Needed: a coupling between a vacuum cup's aluminium disc and the hollow rod that carries it. The datum is the disc's top face.

- Disc: bore 17 x 2.5 deep with a 0.4 chamfer at its mouth, then G3/8 down to 11.5, where the coupling must end.
- Seal to the disc: O-ring 14.5 x 1.5, in that bore, tight at 90 kPa of vacuum.
- Rod: M10x1 stud, 13 long, with a shoulder of 11.6 diameter, tightened to 12 N m. High-strength anaerobic compound seals this thread and locks it, so that it stays shut when the cup is unscrewed. Its 4 mm air bore must open into the cup.
- A compression spring, 12 inside and 14 outside, stands round the rod and presses on the coupling with up to 20 N.
- Height above the datum: 6 at most.
- Pull 2,400 N.
- A user unscrews the cup with a spanner.
- Damp, dusty air; 1,500 a year.

A spanner has to grip it, so it is turned from hexagon bar in free-cutting steel, then plated. The flats come with the bar.

The hexagon is 19 across flats and 4.5 high. The disc's bore opens to 17.8 at its chamfer, so a 17 hexagon would not cover it at the flats. The flat top also seats the 14 mm spring.

Below comes a neck of 14.7, 2.5 long. In the 17 bore it leaves 1.15 for the 1.5 cord, a squeeze of 23%. The G3/8 stud fills the other 9 mm and ends flush at 11.5, with about six full turns after its end chamfer.

The M10x1 thread runs right through. Its 16 mm take the 13 mm stud, and the open end is the air passage. The countersink is only 0.1 deep, which keeps a face for the rod's shoulder. At the neck, π/4 × (14.7² − 10²) = 91 mm² carry 2,400 N at 26 MPa.

CAD program (FreeCAD, mm):

```python
"""Large adapter."""

import math
import FreeCAD as App
import Part
from FreeCAD import Vector

G1_8 = dict(name="G1/8", d=9.728, pitch=0.907, drill=8.8)  # ISO 228
G3_8 = dict(name="G3/8", d=16.662, pitch=1.337, drill=15.25)  # ISO 228
M10_FINE = dict(name="M10x1", d=10, pitch=1, drill=9)  # ISO 261
STEM_MOUTH = 0.1  # countersink of the stem's own threads, which leaves a face for the shoulder
HEX_CHAMFER = 30  # degrees
LARGE_SEAL = dict(ring=14.5, neck=14.7, bore=17)
NECK_WIDTH = 2.5
SEAT_DEPTH = 1.5
LARGE_DISC = dict(d=150, rim=9, rim_chamfer=3, height=13, boss_foot=102, boss_top=94, centre=G3_8, port=G1_8, seal=LARGE_SEAL)
LARGE_ADAPTER = dict(flats=19, height=4.5, stud=LARGE_DISC["height"] - SEAT_DEPTH, outer=LARGE_DISC["centre"], inner=M10_FINE, neck=LARGE_SEAL["neck"])
STUD_CHAMFER = 1


def across_corners(flats):
    return flats / math.cos(math.radians(30))


def hexagon(size, corners):
    """A length of hexagon bar on z = 0, that wide across its corners, which are chamfered on top."""
    land, corner = size["flats"] / 2, corners / 2
    height = size["height"]
    points = [Vector(corner * math.cos(math.radians(a)), corner * math.sin(math.radians(a)), 0)
              for a in range(0, 360, 60)]
    bar = Part.Face(Part.makePolygon(points + points[:1])).extrude(Vector(0, 0, height))
    foot = land + height / math.tan(math.radians(HEX_CHAMFER))
    cone = Part.makeCone(foot, land, height)
    # the cone's seam goes to the middle of a flat, clear of the chamfered corners
    cone.rotate(Vector(0, 0, 0), Vector(0, 0, 1), 30)
    return bar.common(cone)


size = LARGE_ADAPTER
height, stud = size["height"], size["stud"]

r, neck = size["outer"]["d"] / 2, size["neck"] / 2
part = hexagon(size, across_corners(size["flats"]))

# neck and stud
part = part.fuse([
    Part.makeCylinder(neck, NECK_WIDTH, Vector(0, 0, -NECK_WIDTH)),
    Part.makeCylinder(r, stud - NECK_WIDTH - STUD_CHAMFER, Vector(0, 0, STUD_CHAMFER - stud)),
    Part.makeCone(r - STUD_CHAMFER, r, STUD_CHAMFER, Vector(0, 0, -stud)),
])

# thread for the rod, right through, which is also the air passage
bore = size["inner"]["d"] / 2
mouth = bore + STEM_MOUTH
part = part.cut([
    Part.makeCylinder(bore, stud + height, Vector(0, 0, -stud)),
    Part.makeCone(bore, mouth, STEM_MOUTH, Vector(0, 0, height - STEM_MOUTH)),
    Part.makeCone(mouth, bore, STEM_MOUTH, Vector(0, 0, -stud)),
])

result = part
Part.show(result)
```
